Cover the 315 mm mouth of a benchtop centrifuge. The cover rests on a rubber ring whose crest, about 330 mm across, is the datum plane; outward the ring slopes down by 8.5 mm to its edge at 402 mm. Splashes must not escape sideways. The rotor draws its air in near the axis, through about 600 mm² of openings, and a separate cap 80 mm across will hide these and must not stand above the cover. A handle is fixed by M3 screws at (±20, -184), a hinge leaf at (±72, 170) and (0, 186). The front edge may be pulled with 150 N while locked. Nothing may rise more than 30 mm above the datum. It is cleaned with mild detergent.

A cover this wide has to be stiff, and tough enough for a knock from inside. I mould it in polycarbonate with an even 4.5 mm wall; mild detergent doesn't harm it.

A flat sheet would flex, so the middle rises as a dome, 24.5 mm above the datum at its top. The brim stays flat where it meets the ring and where handle and leaf are screwed on. Round the edge, at 396 mm, a skirt reaches 5.5 mm down over the ring's slope and turns splashes back.

At the centre a well, 13 mm below the dome's top, takes the cap. Its floor has four 14 mm holes, 616 mm² in all. Each hole has a collar 3.5 mm high, so up to about 20 ml spilt into the well stays there instead of running onto the rotor; anything beyond that runs over the collars. Five 3.4 mm holes take the M3 screws, and a 2.6 mm hole at the centre takes the cap's.

The model, in build123d:

```python
"""Lid. The origin lies on the axis, in the brim's upper face: 4.5 mm above the datum, the ring's crest."""

from math import cos, radians, sin, tan
from build123d import *

DRAFT = 1
CLEAR_M3 = 3.4
LID_R = 198
LID_T = 4.5
LID_LIP = (3, 5.5)
DOME = [(152, 0), (131, 18), (57, 20)]
WELL_R = 45
WELL_Z = 7
INTAKE_R, INTAKE_D, INTAKE_COLLAR, CLEAR_ST22 = 22, 14, (18, 3.5), 2.6  # under the cap
HANDLE_SCREWS, LEAF_SCREWS = [(-20, -184), (20, -184)], [(-72, 170), (0, 186), (72, 170)]


def polar(r, angle):
    return r * cos(radians(angle)), r * sin(radians(angle))


def circle_of(r, count, start=0):
    return [polar(r, start + k * 360 / count) for k in range(count)]


def rounded(points, radii, shift=0):
    """Edges through points, with a radius at each corner, shifted to their left."""
    points = [Vector(p) for p in points]
    ways = [(b - a).normalized() for a, b in zip(points, points[1:])]
    lefts = [Vector(-way.Y, way.X) * shift for way in ways]
    edges, at = [], points[0] + lefts[0]
    for k, r in enumerate([*radii, 0]):
        reach = r and r * tan(radians(ways[k].get_angle(ways[k + 1])) / 2)
        end = points[k + 1] - ways[k] * reach + lefts[k]
        if (end - at).length > 1e-6:
            edges.append(Edge.make_line(at, end))
        at = points[k + 1] + ways[k + 1] * reach + lefts[k + 1] if r else end
        if r:
            edges.append(Edge.make_tangent_arc(end, ways[k], at))
    return edges


def between(one, other):
    """The section between two runs of edges."""
    section = Face(Wire([*one, Edge.make_line(one[-1] @ 1, other[-1] @ 1), *other[::-1], Edge.make_line(other[0] @ 0, one[0] @ 0)]))
    return section if section.normal_at().Z > 0 else -section


def wall(points, radii, thickness):
    """The section of an even wall on the left of a line with rounded corners."""
    return between(rounded(points, radii), rounded(points, radii, thickness))


LID_LINE = [(LID_R, 0), *DOME, (WELL_R, WELL_Z), (0, WELL_Z)]
INTAKES = circle_of(INTAKE_R, 4, 45)

lip_w, lip_h = LID_LIP
with BuildPart() as lid:
    with BuildSketch(Plane.XZ) as section:
        add(wall(LID_LINE, (6, 25, 10, 3), LID_T))
        with Locations((LID_R, -LID_T)):  # skirt, which reaches down over the rubber ring's slope without touching it
            Polygon((0, 0), (-lip_w, 0), (0.5 - lip_w, -lip_h), (0, -lip_h), align=None)
        fillet(section.vertices().sort_by_distance((LID_R - lip_w, -LID_T))[0], 1.5)
        Polygon((LID_R, -LID_T - lip_h), (LID_R, 0), (LID_R - 0.3, 0), align=None, mode=Mode.SUBTRACT)  # draft
    revolve(axis=Axis.Z)
    with BuildSketch(Plane.XY.offset(WELL_Z)), Locations(*INTAKES):  # collars keep a spill in the well
        Circle(INTAKE_COLLAR[0] / 2)
    extrude(amount=INTAKE_COLLAR[1], taper=2 * DRAFT)
    for spots, d in ((HANDLE_SCREWS + LEAF_SCREWS, CLEAR_M3), ([(0, 0)], CLEAR_ST22), (INTAKES, INTAKE_D)):
        with Locations(*spots):
            Hole(d / 2)

result = lid.part
```
